A lifter's plug-in arms, 45 mm square tubes, slide into square sockets. Each socket is a folded steel channel, 52 mm wide outside with 3 mm walls and an open side; this part closes that side and leaves a bore 46 mm square. Counted from the socket's mouth, a 10 mm lock pin crosses at 28 mm and enters through this part, while its catch works in the channel's far wall. The inner end meets the frame's tube 172 mm from the mouth, and a 40 × 20 mm brace is welded onto the outside. When the frame turns, the arm presses sideways with up to 8 kN near the mouth. The frame is welded and painted for outdoor use. There are four sockets per lifter, hence 240 a year.

The lid is a flat plate of S355, 3 mm thick like the channel, so both sides of the weld heat alike. It is laser-cut and deburred.

Its width is 49 mm, not the channel's full 52. It rests on half of each 3 mm wall edge and leaves a 1.5 mm step outside, where a fillet weld fits without grinding a groove. The arm's sideways push tries to lift the lid off, so the welds run along both sides.

The length of 172 mm closes the channel right up to the frame's tube.

The lock pin's hole is 11 mm, a loose passage. The catch sits in the far wall, which needs the close hole. A second close hole here would have to line up with it after welding. The bore's accuracy comes from welding over a mandrel, so the lid itself needs only laser tolerances.

The model, in CadQuery:

```python
"""Socket lid."""

from math import radians, sin, tan
import cadquery as cq

OUTER_PAD = (1052, 531)
LOCK_PASSAGE = 11
ARM_ANGLE = 30
TUBE_WALL = 3
SOCKET_MOUTH = 772
LOCK_STATION = 800
SOCKET, SOCKET_LID_W = 52, 49  # a folded channel and its lid, welded on a mandrel to 46.0 to 46.2 inside
SPINE_HEIGHT = 62
ARM_SIN = sin(radians(ARM_ANGLE))
MITRE_STATION = (OUTER_PAD[1] - SPINE_HEIGHT) / ARM_SIN
SOCKET_LONG = MITRE_STATION - SOCKET_MOUTH + (SOCKET / 2 - TUBE_WALL) * tan(radians(ARM_ANGLE / 2))

result = (
    cq.Workplane("XY")
    .box(SOCKET_LONG, SOCKET_LID_W, TUBE_WALL, centered=(False, True, False))
    .faces(">Z")
    .workplane(origin=(0, 0, TUBE_WALL))
    .pushPoints([(LOCK_STATION - SOCKET_MOUTH, 0)])
    .hole(LOCK_PASSAGE)
)
```
